- The turning part of a direct-drive motor that swings a camera's turntable: 0.1 N m at peak, 120°/s.
- Datum: the turntable's mounting face, positive toward the motor. The turntable has a 15 mm pilot bore, 3.5 mm deep, and three M2 threads at 13.5 mm radius, 120° apart.
- A hollow shaft, 11.03 mm in diameter, is to be held on the axis.
- The magnet ring is of neodymium, with 14 poles, 37.56 mm outside and 6 mm high. It runs round a 35 mm stator with 0.25 mm of air, and its middle belongs at 7.2 mm.
- The stator's windings begin at 3.5 mm. M2 screw heads are 1.6 mm high.
- All turns in a well of 40.8 mm diameter.
- The part closes the magnets' flux path. 20,000 a year; -10 to 40 °C, damp air.

The flux path rules out aluminium. Free-cutting steel carries the flux and turns quickly. The magnet seat, shaft bore and pilot must run true to each other, since only 0.25 mm of air is left, and turning makes all three. Nickel plating keeps off rust.

The magnet seat is 37.6 mm with a 0.5 mm ledge at 4.2 mm. The ring rests on it and spans 4.2 to 10.2 mm, centred as asked. The wall is 1.8 mm, so the cup is 41.2 mm outside.

The flux sets that wall. Half a pole is 4.0 mm wide at the air gap, and at about 0.8 T, a fair value for such magnets, it would ask 4.0 x 0.8 / 0.9 = 3.6 T of a 0.9 mm wall, where the steel saturates near 1.8 T. The ledge and floor relieve only the near end, so the motor would lose torque. Of 1.8 mm it asks 4.0 x 0.8 / 1.8 = 1.8 T, which the steel can just carry.

The cup doesn't go into the 40.8 mm well, which would leave the wall 1.6 mm even with no gap at all. The designer of the base shell is therefore asked to open the well to 42.6 mm, which gives the cup 0.7 mm all round.

The floor is 1.5 mm thick. Screw heads on it end at 3.1 mm, 0.4 mm short of the windings. A hub 14.96 mm in diameter reaches 2.5 mm into the turntable's pilot bore and lengthens the shaft's seat to 4 mm. The seat is 11.00 mm, which gives the shaft a 0.03 mm press.

The model, in CadQuery:

```python
"""Pan rotor cup."""

import cadquery as cq

STATOR, STACK, FLOOR, SCREW_R = 35, 5, 1.5, 13.5
AIR_GAP, MAGNET_T, CUP_WALL, PILOT_D, PILOT_L = 0.25, 1.05, 1.8, 15, 2.5  # the cup's wall carries half a pole's flux
STACK_GAP = 3.2
SHAFT_SEAT = 11
PILOT_SLIP = 0.04
ROTOR_ANGLES = (60, 180, 300)
CLEAR_D = 2.4
LEAD_IN = 0.3

stack_at = FLOOR + STACK_GAP
hub_end = -PILOT_L
magnet_r = STATOR / 2 + AIR_GAP + MAGNET_T
cup_r = magnet_r + CUP_WALL
hub = (PILOT_D - PILOT_SLIP) / 2
rim = stack_at + STACK + 0.6
step = stack_at - 0.5

# From the hub's end to the rim.
cup_outside = [
    (hub - LEAD_IN, hub_end),
    (hub, hub_end + LEAD_IN),
    (hub, 0),
    (cup_r, 0),
    (cup_r, rim),
]

# From the rim to the shaft's bore.
cup_inside = [
    (magnet_r, rim),
    (magnet_r, step),
    (magnet_r - 0.5, step),
    (magnet_r - 0.5, FLOOR),
    (SHAFT_SEAT / 2, FLOOR),
    (SHAFT_SEAT / 2, hub_end + LEAD_IN),
    (SHAFT_SEAT / 2 + LEAD_IN, hub_end),
]

cup = (
    cq.Workplane("XZ")
    .polyline(cup_outside + cup_inside)
    .close()
    .revolve(360, (0, 0, 0), (0, 1, 0))
)

screw_holes = (
    cq.Workplane("XY")
    .polarArray(SCREW_R, ROTOR_ANGLES[0], 360, len(ROTOR_ANGLES))
    .circle(CLEAR_D / 2)
    .extrude(FLOOR)
)

result = cup.cut(screw_holes)
```
